Tools bolt to the end of a robot arm through a standard face. This disc provides it, closes the arm and carries a circuit board on its back.

- Front: ISO 9409-1-50-4-M6, with four M6 on 50 mm, a centring recess of 31.5 H7 and a 6 H7 pin hole on the same circle. Tools use M6 screws that reach 9.5 mm in. A tool's disc may be 84 mm across and lies flat on the face.
- Back: a housing 95 mm across with a 62 mm bore and six M4 threads on a 74 mm circle, 8.5 mm deep. The disc must centre in the bore.
- Board: two M3 on 46 mm, entered from the back, 7.5 mm deep.
- Loads: a 10 kg tool, and 107 N m of peak torque.
- 60 a year.

Both centring fits must share one axis, but they lie on opposite sides, so the disc is turned in two chuckings: the first cuts the spigot and the rim together, and the second grips that rim in soft jaws bored in place. Its holes are made on the mill. 6061-T6 keeps weight off the end of the arm and holds threads well enough: the tool's screws engage 9.5 mm, 1.6 times their diameter.

The disc is 88 mm across and 10 mm thick, with a spigot of 61.96 x 4 mm for the housing. The M6 holes run through all 14 mm. At 107 N m each takes 107 / (4 x 0.025) = 1.1 kN.

Tools cover the face out to 84 mm, so the six M4 heads sink into counterbores 8 mm wide and 5 mm deep. A tool must come off before the arm can be opened here.

The centring recess is 6 mm deep and leaves 8 mm of metal in the middle. The board's two threads enter from the back at 23 mm radius, beside the recess, and stop short of the front face.

The part in FreeCAD (millimetres):

```python
"""Tool flange."""

import math
import FreeCAD as App
import Part
from FreeCAD import Vector

PITCH = {3: 0.5, 4: 0.7, 5: 0.8, 6: 1.0, 8: 1.25}
TAP_DRILL = {3: 2.5, 4: 3.3, 5: 4.2, 6: 5.0, 8: 6.8}
CLEARANCE = {3: 3.4, 4: 4.5, 5: 5.5, 6: 6.6, 8: 9.0}
LEAD_IN = 0.5
FIT = 0.04
TOOL_BORE = 62
TOOL_PCD = 74
TOOL_SCREWS = 6
TOOL_FLANGE_D, TOOL_FLANGE_T = 88, 10
ISO_PCD, ISO_RECESS, ISO_PIN, ISO_PIN_DEEP, ISO_ANGLES = 50, 31.5, 6, 6, (45, 135, 225, 315)  # ISO 9409-1-50-4-M6
TOOL_BOARD_HOLES = 46
TOOL_BOARD_ANGLES = (90, 270)


def polar(r, angle, z=0):
    return Vector(r * math.cos(math.radians(angle)), r * math.sin(math.radians(angle)), z)


def evenly(count, start=0):
    return [start + 360 * k / count for k in range(count)]


def broken(outline):
    """An outline whose corners (x, y, c) are chamfered by c."""
    points = []
    for before, corner, after in zip(outline[-1:] + outline[:-1], outline, outline[1:] + outline[:1]):
        if len(corner) == 2:
            points.append(corner)
            continue
        for other in (before, after):
            share = corner[2] / math.dist(corner[:2], other[:2])
            points.append((corner[0] + (other[0] - corner[0]) * share, corner[1] + (other[1] - corner[1]) * share))
    return points


def turned(outline):
    """Revolves an outline of (radius, z) about the z axis."""
    points = [Vector(r, 0, z) for r, z in broken(outline)]
    face = Part.Face(Part.makePolygon(points + points[:1]))
    return face.revolve(Vector(0, 0, 0), Vector(0, 0, 1), 360)


def drilled(part, places, d, depth):
    """Holes that go down each place's z."""
    drill = Part.makeCylinder(d / 2, depth, Vector(0, 0, -depth))
    return part.cut([drill.transformed(place.toMatrix()) for place in places])


def drill_depth(m, depth):
    return depth + 2.5 * PITCH[m]


def tapped(part, places, m, depth):
    part = drilled(part, places, m, depth)
    return drilled(part, places, TAP_DRILL[m], drill_depth(m, depth))


def circle_of(pcd, angles, z, flipped=False):
    rotation = App.Rotation(Vector(1, 0, 0), 180 if flipped else 0)
    return [App.Placement(polar(pcd / 2, a, z), rotation) for a in angles]


def tool_flange_outline():
    spigot = (TOOL_BORE - FIT) / 2
    return [(0, -4), (spigot, -4, LEAD_IN), (spigot, 0), (TOOL_FLANGE_D / 2, 0, LEAD_IN), (TOOL_FLANGE_D / 2, TOOL_FLANGE_T, 1), (ISO_RECESS / 2, TOOL_FLANGE_T, LEAD_IN),
            (ISO_RECESS / 2, TOOL_FLANGE_T - 6), (0, TOOL_FLANGE_T - 6)]


TOOL_BOARD_SCREWS, TOOL_BOARD_TAP = circle_of(TOOL_BOARD_HOLES, TOOL_BOARD_ANGLES, -4, True), 7.5

part = turned(tool_flange_outline())
part = drilled(part, circle_of(ISO_PCD, ISO_ANGLES, TOOL_FLANGE_T), 6, TOOL_FLANGE_T + 4)
part = drilled(part, circle_of(ISO_PCD, [0], TOOL_FLANGE_T), ISO_PIN, ISO_PIN_DEEP)
part = drilled(part, circle_of(ISO_PCD, [0], TOOL_FLANGE_T), ISO_PIN - 0.2, ISO_PIN_DEEP + 1)
screws = circle_of(TOOL_PCD, evenly(TOOL_SCREWS, 30), TOOL_FLANGE_T)
part = drilled(part, screws, CLEARANCE[4], TOOL_FLANGE_T)
part = drilled(part, screws, 8, 5)
part = tapped(part, TOOL_BOARD_SCREWS, 3, TOOL_BOARD_TAP)

result = part.removeSplitter()
Part.show(result)
```
